Design the tread for the main tracks of a stair-climbing robot, 24 a year. The pull, 552 N at peak, is taken by an endless steel band that you build on: 38 × 0.2 mm, with 54 holes of 9 × 6.3 mm at 20.68 mm pitch.

The band runs on two wheels, 144.6 mm across and 330 mm apart, whose studs, 6 mm square at the foot, stand 2.6 mm high through the holes. The axles are 89 mm above the floor. On each side a plate ends in a tongue that reaches 70.8 mm from the axle centres; the tongues' outer faces are 46 mm apart. Within 62 mm of the axles the plates are thicker and stand further out. A sprung rail, which gives way by up to 4.5 mm, lifts the upper run by 10 mm, starting 60 mm in from each axle, and the plates' upper edges rise with it by 6.5 mm. There are 27 mm free on either side of the band's middle.

The tread has to grip steel nosings at 45° under 490 N, and keep grit and water away from band and studs.

Grip and sealing both call for something soft, so the tread is natural rubber, press-moulded and vulcanised to the band. It covers the band by 4 mm and is moulded with the upper run raised.

From there to the floor 12.5 mm remain, which become 27 lugs, one to every second hole. They are 41 mm apart, so a nosing drops between two of them. A foot about 20 mm thick keeps a lug from folding, and a 4 mm tip bites.

The belt is 49 mm wide. At each edge a lip, 1.4 mm thick, turns inward over the tongue. A bead at its end presses on the tongue's face all the way round. The lip stops at least 1.5 mm short of the thicker plate, and still 0.6 mm when the rail is pressed right down.

The studs leave the band 1.5 mm of play to either side. Straight lips, with their beads 45.6 mm apart, press only 0.2 mm, so a sideways push in a turn lifts one bead 1.3 mm off its tongue. The lips are therefore moulded leaning inward, with the beads 42 mm apart: they press 2 mm, and 0.5 mm is left where the band has slid outward. Where it has slid inward, the tongue's edge bears on the lip near its root and may prise it up. Round a wheel a lip's edge is also squeezed 12% shorter than on the straight. Before the mould is made, a trial length must show that the lip neither lifts nor puckers there.

Over each hole the rubber has a pocket that clears the stud by 0.2 mm. The lips trap the mould's core, so it is made in blocks that come out one by one.

CAD program (CadQuery, mm):

```python
"""Main belt."""

import math
import cadquery as cq

AXLE_Z = 89
WHEELBASE = 330
STUDS = 22
WHEEL_D = 144.6
BAND_T, BAND_W = 0.2, 38  # a wheel is 720 thicknesses across, which bends the band by 270 MPa
BAND_HOLE = (9, 6.3, 1.5)  # across the band, along it, and corner radius
STUD_H = 2.6
WRAP = math.pi * (WHEEL_D + BAND_T)
STUD_PITCH = WRAP / STUDS  # of the band's holes too, so that all studs in the wrap share the pull
MAIN_SPARE = 16 * STUD_PITCH - WHEELBASE  # each half of a main band is so much longer than the wheels need
CROWN_IN = 60
CROWN = math.sqrt((CROWN_IN + MAIN_SPARE) ** 2 - CROWN_IN**2)
AXLE_TURN = 180 * MAIN_SPARE / WRAP  # the lower run is short of whole pitches, and each of its two axles turns by half of that, so that all studs stand in their holes
BELT_W, BELT_R, LUG_R = 49, 76.5, AXLE_Z
PLATE_R = 62  # the face of a side plate inside the belt's lip
LIP_GAP, LIP_T, LIP_BEAD = 1.7, 1.4, (1.2, 0.3)  # as moulded; the tongue bends the lip upright, which leaves a gap of 1.5
LIP_LEAN = 1.8  # inward at the lip's edge: the bead presses 2 on the plate's tongue, and still 0.5 when the band has slid 1.5 outward
LUG_FLANK = [(74.5, 15), (79.5, 6.2), (87.5, 2.1)]  # radius and half thickness at foot, waist and tip
LUG_START, DIMPLE = 5, (2.5, 0.6)  # a dimple lies between each two lugs

MAIN_RUN = ((0, 0), (CROWN_IN, CROWN), (WHEELBASE - CROWN_IN, CROWN), (WHEELBASE, 0))  # the centres that a belt bends round, clockwise
BAND_START = WRAP * AXLE_TURN / 360  # each band stands with its holes on the studs


def oblong(run, r, width):
    return cq.Workplane("XY").polyline(run[::-1]).close().offset2D(r).extrude(width / 2, both=True)


def legs(run):
    return [cq.Vector(*b) - cq.Vector(*a) for a, b in zip(run, run[1:] + run[:1])]


def band_holes(run):
    return round(STUDS + sum(leg.Length for leg in legs(run)) / STUD_PITCH)


def along_band(run, s):
    """The place so far along the band from the top of the first wheel; its +x points outward."""
    s, outward, before = (s + WRAP / 2) % (band_holes(run) * STUD_PITCH), 270, legs(run)[-1]
    for centre, leg in zip(run, legs(run)):
        turn = min(math.degrees(before.getAngle(leg)), 360 * s / WRAP)
        s, outward, before = s - WRAP * turn / 360, outward - turn, leg
        if s <= leg.Length:
            return cq.Location(cq.Vector(*centre) + leg.normalized() * s, cq.Vector(0, 0, 1), outward)
        s -= leg.Length


def round_belt(shape, run, start, every=1):
    places = [along_band(run, start + k * STUD_PITCH) for k in range(0, band_holes(run), every)]
    return cq.Compound.makeCompound([shape.val().moved(place) for place in places])


def stud_holes(run):
    across, along, corner = BAND_HOLE
    punch = (
        cq.Workplane("XY", origin=(WHEEL_D / 2 + 0.2, 0, 0))
        .box(2 * STUD_H, along, across)
        .edges("|X")
        .fillet(corner)
    )
    return round_belt(punch, run, BAND_START)


def band(run):
    """Endless steel band that takes the pull; its holes ride on the wheels' studs."""
    return oblong(run, WHEEL_D / 2 + BAND_T, BAND_W).cut(oblong(run, WHEEL_D / 2, BAND_W))


def tread(run):
    """Outline of the rubber with its lugs."""
    foot, waist, tip = LUG_FLANK
    lug = (
        cq.Workplane("XY")
        .moveTo(*foot)
        .threePointArc(waist, tip)
        .threePointArc((LUG_R, 0), (tip[0], -tip[1]))
        .threePointArc((waist[0], -waist[1]), (foot[0], -foot[1]))
        .close()
        .extrude(BELT_W / 2, both=True)
    )
    return oblong(run, BELT_R, BELT_W).union(round_belt(lug, run, LUG_START, every=2))


def lips(run):
    """Both lips with their beads, as moulded: they lean inward from the band's level."""
    root, edge, outer = WHEEL_D / 2, PLATE_R + LIP_GAP, BELT_W / 2
    inner, bead = outer - LIP_T, outer - LIP_T - LIP_BEAD[1]
    upright = [(root, outer), (edge, outer), (edge, bead), (edge + LIP_BEAD[0], bead), (edge + LIP_BEAD[0], inner), (root, inner)]
    leaning = [(r, z - LIP_LEAN * (root - r) / (root - edge)) for r, z in upright]
    part = cq.Workplane("XY")
    for centre, before, leg in zip(run, legs(run)[-1:] + legs(run), legs(run)):
        plane = cq.Plane(origin=(*centre, 0), xDir=(-leg.y, leg.x, 0), normal=(leg.x, leg.y, 0))
        bend = math.degrees(before.getAngle(leg))  # the bend before this leg
        for section in (leaning, [(r, -z) for r, z in leaning[::-1]]):
            part = part.union(cq.Workplane(plane).polyline(section).close().extrude(leg.Length))
            part = part.union(cq.Workplane(plane).polyline(section).close().revolve(bend, (0, 0, 0), (0, 1, 0)))
    return part


def belt(run):
    """Rubber vulcanised to the band. A lip at each edge laps over the side plate's tongue and presses on it all round to keep grit from the band."""
    d, depth = DIMPLE
    dimple = cq.Workplane("YZ", origin=(BELT_R, 0, 0)).circle(d / 2).extrude(-depth)
    return (
        tread(run)
        .cut(oblong(run, WHEEL_D / 2, BELT_W))
        .union(lips(run))
        .cut(band(run))
        .cut(stud_holes(run))
        .cut(round_belt(dimple, run, LUG_START + STUD_PITCH, every=2))
    )


result = belt(MAIN_RUN)
```
